This housing joins a robot's lower arm to its forearm and carries two drives. Origin: elbow axis (y) in the centre plane; x along the forearm, y left, z up; mm.

- Elbow reducer, from the right: face y = −38, spigot 275, 36 deep, 24 M12 on 300. Motor, from the left: face y = 33, pilot 114.3, four M12 on 200.
- Roll reducer: face x = 455, z = 230, spigot 212, 16 M10 on 254. Motor: rear face x = 180, z = 310, pilot 110, four M8 on 145. A spur pair joins them, in bearings of 90 and 47 outside diameter.
- Leads enter the roll axis from a 250 × 140 cover on the left, centred at x = 280, y = 142, z = 212.
- Peak torque 12.25 kN m. Rubber stops press with 87 kN at radius 194, y = −95, on faces 10.5° and 129.5° from x toward z. An overrun at full speed crushes the rubber and presses with 420 kN.
- IP54, greased gears.
- 300 a year.

Two drives at right angles, a gear room and a cable way call for a hollow, stiff body. At 300 a year that is a sand casting in ductile iron, with walls of about 16 mm and 3 mm of stock on machined faces.

The elbow reducer and its motor must share one axis. A 32 mm wall stands between them. The reducer's seat and the motor's pilot are both cut from the right and finished in one holding. The motor sits in a bowl on the left.

The nose is a thick wall from x = 388 to 455. The gear room is sunk 43 mm into it, and the bearing and seal seats follow behind, so one setting on the nose cuts them all. The motor for the roll axis stands on a boss on top.

Each stop face is a lug from radius 168 to 216 mm, round the rubber's 194. A buttress behind it spreads over 38° and leads the 87 kN into the barrel. At the 10.5° face the cable room cuts it back to 14° beyond radius 184, and the housing's own walls share the load. The other buttress stands freer. Its root is 32 × 122 mm, 58 mm from the load: 87 kN bend it with 63 MPa, an overrun's 420 kN with about 305 MPa. That is close to the yield of ductile iron, so after such a crash the rubber is changed and both lugs are checked for cracks. A cored window behind the cover pad lets the leads in.

CAD program (CadQuery, mm):

```python
"""Elbow housing. J2 is the robot's shoulder axis, J3 the elbow axis and J4 the roll axis."""

import math
import cadquery as cq


class Seat:
    def __init__(self, face, d, depth=0, inner=0, lead=0):
        self.face, self.d, self.depth, self.inner, self.lead = face, d, depth, inner, lead


class Holes:
    def __init__(self, face, spots, d, depth, kind):
        self.face, self.spots, self.d, self.depth, self.kind = face, spots, d, depth, kind


class Gear:
    def __init__(self, module, teeth):
        self.module, self.teeth = module, teeth


class Ring:
    def __init__(self, bore, d, width):
        self.bore, self.d, self.width = bore, d, width


class Servo:
    def __init__(self, pilot, circle, bolt):
        self.pilot, self.circle, self.bolt = pilot, circle, bolt


class Reducer:
    def __init__(self, flange, spigot, levels, case_spots, case_pin):
        self.flange, self.spigot, self.levels = flange, spigot, levels
        self.case_spots, self.case_pin = case_spots, case_pin


def top(z, x=0, y=0):
    return cq.Plane((x, y, z), (1, 0, 0), (0, 0, 1))


def under(z, x=0, y=0):
    return cq.Plane((x, y, z), (1, 0, 0), (0, 0, -1))


def right(y, x=0, z=0):
    return cq.Plane((x, y, z), (1, 0, 0), (0, -1, 0))


def left(y, x=0, z=0):
    return cq.Plane((x, y, z), (1, 0, 0), (0, 1, 0))


def front(x, y=0, z=0):
    return cq.Plane((x, y, z), (0, 1, 0), (1, 0, 0))


def back(x, y=0, z=0):
    return cq.Plane((x, y, z), (0, -1, 0), (-1, 0, 0))


def offset(face, distance):
    return cq.Plane(face.origin + face.zDir * distance, face.xDir, face.zDir)


def polar(radius, angle, x=0, y=0):
    return (x + radius * math.cos(math.radians(angle)), y + radius * math.sin(math.radians(angle)))


def circle_of(count, d, first=0):
    return [polar(d / 2, first + 360 * k / count) for k in range(count)]


def corners(width, height, x=0, y=0):
    return [(x + i * width / 2, y + j * height / 2) for i in (-1, 1) for j in (-1, 1)]


def grease_holes(face, spots, depth):
    """For taper plugs DIN 906 M10 x 1."""
    return Holes(face, spots, 10, depth, "tap through")


def bearing_seat(face, ring, inner, lead=0):
    return Seat(face, ring.d + SLIP, ring.width, inner, lead)


def dowel_hole(face, pin):
    return Holes(face, [pin], DOWEL, DOWEL_SINK + 1, "ream")


ELBOW_RISE = 230
STOCK = 3
SLIP = 0.03
LEAD = 0.6  # lead-in chamfers
PITCH = {3: 0.5, 4: 0.7, 5: 0.8, 6: 1, 8: 1.25, 10: 1.5, 12: 1.75, 16: 2, 20: 2.5, 27: 2}
TAP_DRILL = {3: 2.5, 4: 3.3, 5: 4.2, 6: 5, 8: 6.8, 10: 8.5, 12: 10.2, 16: 14, 20: 17.5, 27: 25}
CENTRE = [(0, 0)]
MEDIUM_SERVO = Servo(114.3, 200, 12)
SMALL_SERVO = Servo(110, 145, 8)
SERVO_PILOT_HEIGHT = 4
ARM_RV = Reducer(325, 275, (8, 64, 92, 128), circle_of(24, 300, 7.5), (150, 0))
J4_RV = Reducer(270, 212, (8, 77, 102, 112), circle_of(16, 254, 11.25), (0, -127))
DOWEL, DOWEL_SINK = 6, 8  # each flange is centred by a pilot and clocked by one dowel
ARM_RV_MOTOR, RV_END_ROOM = 163, 3  # from the output face to the motor's flange; behind the reducer
B6814 = Ring(70, 90, 10)
B6807 = Ring(35, 47, 7)
J4_SEAL = Ring(55, 72, 8)
PINION_SEAL = Ring(35, 45, 7)
BRACKET_SCREWS = [(-16, -22), (16, -22)]
CLIP_BAND = 2
CLIP_TAB = 17
J4_BUNDLE = 30
J3_FACE = -130  # the reducer's output face


def motor_wall(rv, motor):
    """How thick the wall between the J3 reducer and its motor is."""
    return motor - rv.levels[3] - RV_END_ROOM


def arm_reducer_seats(face, rv, motor):
    """The face and seat for the case of the J3 reducer, and the bore that pilots its motor, which is cut through from the same side."""
    depth = rv.levels[3] - rv.levels[2] + RV_END_ROOM
    return [Seat(face, rv.flange + 9, 0, rv.spigot), Seat(face, rv.spigot, depth, rv.spigot, 1),
            Seat(offset(face, -depth), MEDIUM_SERVO.pilot, motor_wall(rv, motor) + 1, MEDIUM_SERVO.pilot)]


def motor_seats(face, servo, faced):
    return [Seat(face, faced, 0, servo.pilot), Seat(face, servo.pilot, SERVO_PILOT_HEIGHT + 2, servo.pilot, 1)]


def motor_holes(face, servo):
    return Holes(face, circle_of(4, servo.circle, 45), servo.bolt, 18, "tap")


BARREL_R, BARREL_END, BOWL_R = 172, 116, 148
NOSE_FACE, NOSE_R, ELBOW_WALL, J4_PARTITION = 455, 138, 14, 388
ELBOW_ROWS = [(-70, -56, 84, 80, 180, 3), (10, -86, 100, 10, 240, 4), (90, -110, 112, -30, 272, 3.6), (170, -124, 124, -6, 312, 2.6),
              (250, -133, 133, 58, 350, 2.3), (330, -137, 137, 87, 365, 2.1), (395, -138, 138, 92, 368, 2),
              (NOSE_FACE + STOCK, -138, 138, 92, 368, 2)]  # x, y0, y1, z0, z1, fullness
J4_WHEEL, J4_PINION = Gear(2, 59), Gear(2, 21)
J4_CENTRES = J4_WHEEL.module * (J4_WHEEL.teeth + J4_PINION.teeth) / 2
J4_MOTOR_X, J4_BOSS, J4_BOSS_END, MOTOR_BED = 180, 136, 372, [(STOCK, 182), (130, 212), (300, 212)]
ELBOW_ROOM = [(J4_PARTITION, 400), (205, 400), (205, 203), (40, 187), (40, 168), (104, 138), (150, 86), (172, 0), (J4_PARTITION, 0)]
J3_CASE_FACE, J3_MOTOR_PAD = right(J3_FACE + ARM_RV.levels[2]), left(J3_FACE + ARM_RV_MOTOR)
J4_MOTOR_PAD, NOSE = back(J4_MOTOR_X, 0, ELBOW_RISE + J4_CENTRES), front(NOSE_FACE, 0, ELBOW_RISE)
GREASE_HOLES = grease_holes(J3_MOTOR_PAD, [(0, -106), (0, 106)], motor_wall(ARM_RV, ARM_RV_MOTOR))
ELBOW_STOP_ANGLES, ELBOW_STOP_RADII = (10.5, 129.5), (168, 224)
ELBOW_LUG = [(16, [(168, -120), (216, -120), (216, -92), (168, -92)]), (38, [(168, -92), (216, -92), (216, -60), (168, 10)])]
ELBOW_PADS, ELBOW_PAD_FACE, ELBOW_PAD_HOLES = (278, 356), -144, [(0, -30), (0, 30)]
JUNCTION = left(142, 280, 212)
JUNCTION_SIZE = (250, 140)
JUNCTION_CORNER = 14
JUNCTION_HOLLOW = (front(173, 102, 222), 36, 60, 12)  # cored out behind the pad
JUNCTION_WINDOW, JUNCTION_SPOTS, BLOCK_X, BLOCK_SCREWS = (40, 2, 110, 80), corners(226, 116), -62, [(0, -52), (0, 52)]
ELBOW_BRACKET, ELBOW_BRACKET_SCREWS = right(-98, 14, 204), corners(28, 40)
USER_BRACKET = top(ELBOW_RISE + NOSE_R + 6, 372, 48).rotated((0, 0, -90))
AIR_OUTLETS = (30, 70)
UNION_BRACKET = top(0, sum(AIR_OUTLETS) / 2, -57).rotated((0, 0, 180))
UNION_BRACKET_SCREWS = [(-41, -12.5), (41, -12.5)]
SMALL_PADS = [right(-132, 330, 160).rotated((0, 0, 90)), *[back(-BARREL_R - 6, 40, z) for z in (-30, 30)]]
PINION_SEAL_FACE = front(NOSE_FACE - 51 - PINION_SEAL.width, 0, ELBOW_RISE + J4_CENTRES)
ELBOW_EARTH = (-20, 55)  # under the junction cover
ELBOW_CLIP = left(-J4_BUNDLE / 2 - CLIP_BAND, 358, ELBOW_RISE - J4_BUNDLE / 2 - CLIP_TAB).rotated((0, 0, 180))
J4_SCREW_Z = -24
J4_ACCESS = grease_holes(top(ELBOW_RISE + J4_CENTRES + J4_BOSS / 2, J4_MOTOR_X - J4_SCREW_Z), CENTRE, 47)  # to the pinion shaft's set screw
ELBOW_STUD, ELBOW_RIB, ELBOW_RIB_Z = right(-96, 372, 336), [(200, -40), (200, -66), (300, -88), (300, -40)], 332
J4_GREASE_HOLES = [grease_holes(side(ELBOW_RISE + s * (NOSE_R + 1), 424), CENTRE, 34) for side, s in ((top, 1), (under, -1))]
ELBOW_RIGHT_SEATS = arm_reducer_seats(J3_CASE_FACE, ARM_RV, ARM_RV_MOTOR)
ELBOW_LEFT_SEATS = motor_seats(J3_MOTOR_PAD, MEDIUM_SERVO, 240)
ELBOW_REAR_SEATS = motor_seats(J4_MOTOR_PAD, SMALL_SERVO, 176)
PINION_BEARING_SEAT = bearing_seat(front(NOSE_FACE - 43, 0, ELBOW_RISE + J4_CENTRES), B6807, 43)
ELBOW_NOSE_SEATS = [Seat(NOSE, 2 * NOSE_R + 4, 0, J4_RV.spigot), Seat(NOSE, J4_RV.spigot, 43, B6814.d, 1),
                    bearing_seat(offset(NOSE, -43), B6814, J4_SEAL.d, LEAD), Seat(offset(NOSE, -53), 83, 1, J4_SEAL.d),
                    Seat(offset(NOSE, -54), J4_SEAL.d, J4_SEAL.width, 58), Seat(offset(NOSE, -62), 58, 10, 58),
                    PINION_BEARING_SEAT, Seat(front(NOSE_FACE - 50, 0, ELBOW_RISE + J4_CENTRES), PINION_SEAL.d, PINION_SEAL.width + 1, 43),
                    Seat(PINION_SEAL_FACE, 43, 14, 43)]
ELBOW_SEATS = ELBOW_RIGHT_SEATS + ELBOW_LEFT_SEATS + ELBOW_REAR_SEATS + ELBOW_NOSE_SEATS
ELBOW_CORED = [Seat(J4_MOTOR_PAD, 44, 29)]
ELBOW_HOLES = [Holes(J3_CASE_FACE, ARM_RV.case_spots, 12, 26, "tap"), Holes(NOSE, J4_RV.case_spots, 10, 24, "tap"),
               dowel_hole(J3_CASE_FACE, ARM_RV.case_pin), dowel_hole(NOSE, J4_RV.case_pin),
               motor_holes(J3_MOTOR_PAD, MEDIUM_SERVO), motor_holes(J4_MOTOR_PAD, SMALL_SERVO), GREASE_HOLES, *J4_GREASE_HOLES,
               Holes(JUNCTION, [ELBOW_EARTH], 5, 9, "tap"), Holes(ELBOW_CLIP, CENTRE, 6, 12, "tap"), Holes(ELBOW_STUD, CENTRE, 6, 8, "tap"), J4_ACCESS,
               Holes(JUNCTION, JUNCTION_SPOTS, 5, 12, "tap"), Holes(JUNCTION, [(BLOCK_X, y) for _, y in BLOCK_SCREWS], 4, 10, "tap"),
               Holes(cq.Plane(cq.Location(JUNCTION) * cq.Location(UNION_BRACKET)), UNION_BRACKET_SCREWS, 4, 10, "tap"),
               *[Holes(face, [(-12, 0), (12, 0)], 6, 10, "tap") for face in SMALL_PADS],
               Holes(ELBOW_BRACKET, ELBOW_BRACKET_SCREWS, 6, 12, "tap"), Holes(USER_BRACKET, BRACKET_SCREWS, 6, 12, "tap"),
               *[Holes(right(ELBOW_PAD_FACE, x, ELBOW_RISE), ELBOW_PAD_HOLES, 8, 12, "tap") for x in ELBOW_PADS]]


def disc(face, d):
    return cq.Workplane(face).circle(d / 2)


def pad(face, width, height, radius, spot=(0, 0)):
    """A rectangle with round corners."""
    return cq.Workplane(face).placeSketch(cq.Sketch().push([spot]).rect(width, height).reset().vertices().fillet(radius))


def oval(face, width, height):
    return cq.Workplane(face).slot2D(max(width, height), min(width, height), 90 if height > width else 0)


def sector(face, radii, angles):
    (inner, outer), (first, last), middle = radii, angles, sum(angles) / 2
    return (
        cq.Workplane(face)
        .moveTo(*polar(inner, first))
        .threePointArc(polar(inner, middle), polar(inner, last))
        .lineTo(*polar(outer, last))
        .threePointArc(polar(outer, middle), polar(outer, first))
        .close()
    )


def turned(face, points):
    """A round body about a face's normal, from points (radius, height over the face)."""
    section_plane = cq.Plane(face.origin, face.xDir, face.yDir * -1)
    return cq.Workplane(section_plane).polyline(points).close().revolve(360, (0, 0, 0), (0, 1, 0))


def spline_chain(points, ways, step):
    """A smooth curve through points with these headings, in lengths of so many steps."""
    return [cq.Edge.makeSpline(points[k:k + step + 1], [ways[k], ways[k + step]], parameters=list(range(step + 1)), scale=False)
            for k in range(0, len(points) - 1, step)]


def full_section(x, y0, y1, z0, z1, fullness, wall=0):
    """A section across x between an ellipse (fullness 2) and nearly a rectangle (6)."""

    def at(angle):
        c, s = polar(1, angle)
        r = (abs(c) ** fullness + abs(s) ** fullness) ** (-1 / fullness)
        return cq.Vector(x, (y0 + y1) / 2 + ((y1 - y0) / 2 - wall) * r * c, (z0 + z1) / 2 + ((z1 - z0) / 2 - wall) * r * s)

    angles = range(0, 361, 15)
    return cq.Wire.assembleEdges(spline_chain([at(a) for a in angles], [(at(a + 1) - at(a - 1)) * 7.5 for a in angles], 3))


def ream_drill(d):
    return d - (0.2 if d <= 13 else 0.5)


def drilled_depth(holes):
    """How deep the drill's full diameter goes."""
    return holes.depth + (3 * PITCH[holes.d] if holes.kind == "tap" else 0.5 if holes.kind == "ream" else 0)


def hole_shape(holes):
    r, deep = holes.d / 2, drilled_depth(holes)
    points = [(0, 0), (r, 0), (r, -holes.depth)]
    if deep > holes.depth:
        core = TAP_DRILL[holes.d] / 2 if holes.kind == "tap" else ream_drill(holes.d) / 2
        points += [(core, -holes.depth), (core, -deep)]
        deep += core / math.tan(math.radians(59))
    return turned(top(0), points + [(0, -deep)]).val()


def cut_all(body, shapes):
    return cq.Workplane(obj=body.val().cut(*shapes)).clean()


def drill(body, table):
    """Cuts a table of Holes into a piece."""
    shapes = [(holes, hole_shape(holes)) for holes in table]
    return cut_all(body, [shape.moved(cq.Location(holes.face) * cq.Location((x, y, 0))) for holes, shape in shapes for x, y in holes.spots])


def bore(body, seats, stock=STOCK):
    """Cuts Seats to size, and the stock over their mouths with them."""
    cuts = []
    for seat in seats:
        r = seat.d / 2
        mouth = [(r + seat.lead, stock + 1), (r + seat.lead, 0), (r, -seat.lead)] if seat.lead else [(r, stock + 1)]
        cuts.append(turned(seat.face, [(0, stock + 1), *mouth, (r, -seat.depth), (0, -seat.depth)]).val())
    return cut_all(body, cuts)


def core_out(body, seats, stock=STOCK):
    """Casts Seats small by their machining stock."""
    return cut_all(body, [disc(offset(seat.face, stock + 1), seat.d - 2 * stock).extrude(-seat.depth - 1 - stock * (seat.inner >= seat.d)).val()
                          for seat in seats if seat.depth])


def elbow_casting():
    case_y, motor_z = J3_CASE_FACE.origin.y, ELBOW_RISE + J4_CENTRES
    room = (
        cq.Workplane(obj=cq.Solid.makeLoft([full_section(*row, ELBOW_WALL + 2) for row in ELBOW_ROWS]))
        .intersect(cq.Workplane(right(200)).polyline(ELBOW_ROOM).close().extrude(400))
        .cut(sector(right(-44), (100, ELBOW_STOP_RADII[1] + 20), (-40, ELBOW_STOP_ANGLES[0] + 14)).extrude(100))
        .cut(disc(right(-22), 2 * BARREL_R + 24).extrude(100))
    )
    elbow = cq.Workplane(obj=cq.Solid.makeLoft([full_section(*row) for row in ELBOW_ROWS]))
    # The J4 motor's boss and bed, and the pads
    rib = cq.Sketch().polygon(ELBOW_RIB + ELBOW_RIB[:1]).vertices().fillet(4)
    elbow = (
        elbow.union(pad(offset(J4_MOTOR_PAD, STOCK), J4_BOSS, J4_BOSS, 12).extrude(-40))
        .union(pad(offset(J4_MOTOR_PAD, -20), J4_BOSS - 20, J4_BOSS - 24, 16).extrude(J4_MOTOR_X + 20 - J4_BOSS_END))
        .union(cq.Workplane(top(ELBOW_RIB_Z)).placeSketch(rib).extrude(10))
        .union(disc(ELBOW_STUD, 24).extrude(-44))
        .union(pad(ELBOW_BRACKET, 56, 66, 8).extrude(-70))
        .union(pad(offset(JUNCTION, STOCK), *JUNCTION_SIZE, JUNCTION_CORNER).extrude(-72))
        .union(pad(USER_BRACKET, 140, 38, 10, (40, -19)).extrude(-40))
    )
    for face in SMALL_PADS:
        elbow = elbow.union(oval(face, 46, 20).extrude(-24))
    for x in ELBOW_PADS:
        elbow = elbow.union(oval(left(ELBOW_PAD_FACE, x, ELBOW_RISE), 24, 84).extrude(22, taper=-5))
    bed = [(d / 2, behind) for behind, d in MOTOR_BED]
    elbow = elbow.cut(turned(J4_MOTOR_PAD, [(0, bed[0][1]), *bed, (0, bed[-1][1])]))
    # Room for the arm's head and its buffers, between two stop lugs
    low, high = ELBOW_STOP_ANGLES
    elbow = (
        elbow.cut(disc(right(case_y + 2), 2 * ELBOW_STOP_RADII[0] + 2).extrude(150))
        .cut(sector(right(-62), (100, ELBOW_STOP_RADII[1] + 4), (high - 362, low + 2)).extrude(100))
    )
    for width, profile in ELBOW_LUG:
        for start in (low, high - width):
            c, s = polar(1, start)
            lug_plane = cq.Plane((0, 0, 0), (c, 0, s), (-s, 0, c))
            elbow = elbow.union(cq.Workplane(lug_plane).polyline(profile).close().revolve(width, (0, 0, 0), (0, -1, 0)))
    # The J3 barrel, with the motor's bowl
    barrel = disc(left(case_y + 1), 2 * BARREL_R).extrude(BARREL_END - case_y - 1).edges(">Y").fillet(14)
    elbow = (
        elbow.union(barrel)
        .union(disc(offset(J3_CASE_FACE, STOCK), ARM_RV.flange + 5).extrude(-12))
        .cut(turned(J3_MOTOR_PAD, [(0, STOCK), (BOWL_R - 5, STOCK), (BOWL_R + 8, 120), (0, 120)]))
        .cut(room)
        .cut(disc(front(J4_MOTOR_X + 24, 0, motor_z), 56).extrude(J4_PARTITION - J4_MOTOR_X - 25))
        .cut(pad(offset(JUNCTION, STOCK), *JUNCTION_WINDOW[2:], 16, JUNCTION_WINDOW[:2]).extrude(-82))
        .cut(pad(*JUNCTION_HOLLOW).extrude(110))
        .union(pad(ELBOW_CLIP, 44, 18, 4, (-12, -1)).extrude(-20))
    )
    elbow = core_out(elbow, ELBOW_SEATS)
    return core_out(elbow, ELBOW_CORED, 0)


elbow = elbow_casting()
elbow = elbow.cut(cq.Workplane(JUNCTION).rect(*[size + 2 for size in JUNCTION_SIZE]).extrude(STOCK + 1))
elbow = bore(elbow, ELBOW_SEATS)
elbow = drill(elbow, ELBOW_HOLES)

result = elbow
```
